A pipette's volume counter has three drums on one axis. This small gear passes the carry from one drum to the next below; two are used, so 6,000 a year. Heights are from the bottom of its 4.4 mm high space.

- It turns on a fixed 1 mm steel pin, 5.6 mm from the drums' axis.
- Lower drum: plain rim, 8.5 mm across, up to 1.1 mm; then 20 teeth, 8.5 mm over tips and 7.1 mm at the root, up to 1.9 mm.
- Upper drum: two teeth of the same diameters, 18° apart, from 2.1 to 3.4 mm; above them a plain 8.5 mm rim with one notch 1.1 mm wide.
- Once per turn of the upper drum, the lower one must advance 36°. Between carries it must stay blocked.
- Tooth load: 15 N mm at the dial / 4.25 mm = 3.5 N.
- Wiped with 70% ethanol; never autoclaved.

Eight teeth suit the carry: the upper drum's two teeth turn the pinion a quarter turn, which moves the lower drum two of its 20 teeth, or 36°.

Every other tooth runs on up to 4.3 mm. Between carries two of these long teeth lie against the upper drum's plain rim, so the pinion cannot turn. At the carry, the notch lets one through. The four short teeth end at 3.1 mm, 0.3 mm below that rim.

The lowest 1.3 mm is a bare 2.5 mm hub. It clears the lower drum's rim by 0.1 mm, and the teeth begin 0.2 mm above that rim.

It is injection moulded in acetal, which runs dry on the steel pin in a 1.06 mm bore. The teeth lie along the mould's pull, so they need no slides. They are 0.55 mm thick and stand 0.65 mm above the hub; 3.5 N at the tip of a short one bends it at about 25 MPa, well below acetal's yield.

The model, in CadQuery:

```python
"""Carry pinion. Eight teeth; every other one runs on upward and rides on the drum between carries."""

import cadquery as cq

WHEEL_H = 4.3
TOOTH_W = 0.55
LAYER = 0.8
CARRY = 1.3
PINION_D = 3.8
PINION_ROOT_D = 2.5
PINION_PIN = 1
PINION_HUB_H = 1.3


def teeth(count, tip_d, height, start=0):
    """Round-topped teeth, as in clockwork."""
    return (
        cq.Workplane("XY")
        .workplane(offset=PINION_HUB_H)
        .polarArray(tip_d / 2 - 0.5, start, 360, count)
        .slot2D(1, TOOTH_W)
        .extrude(height)
    )


result = (
    cq.Workplane("XY")
    .circle(PINION_ROOT_D / 2)
    .extrude(WHEEL_H)
    .union(teeth(8, PINION_D, LAYER + CARRY - 0.3))
    .union(teeth(4, PINION_D, WHEEL_H - PINION_HUB_H, 45))
    .faces(">Z")
    .workplane(origin=(0, 0, 0))
    .hole(PINION_PIN + 0.06)
)
```
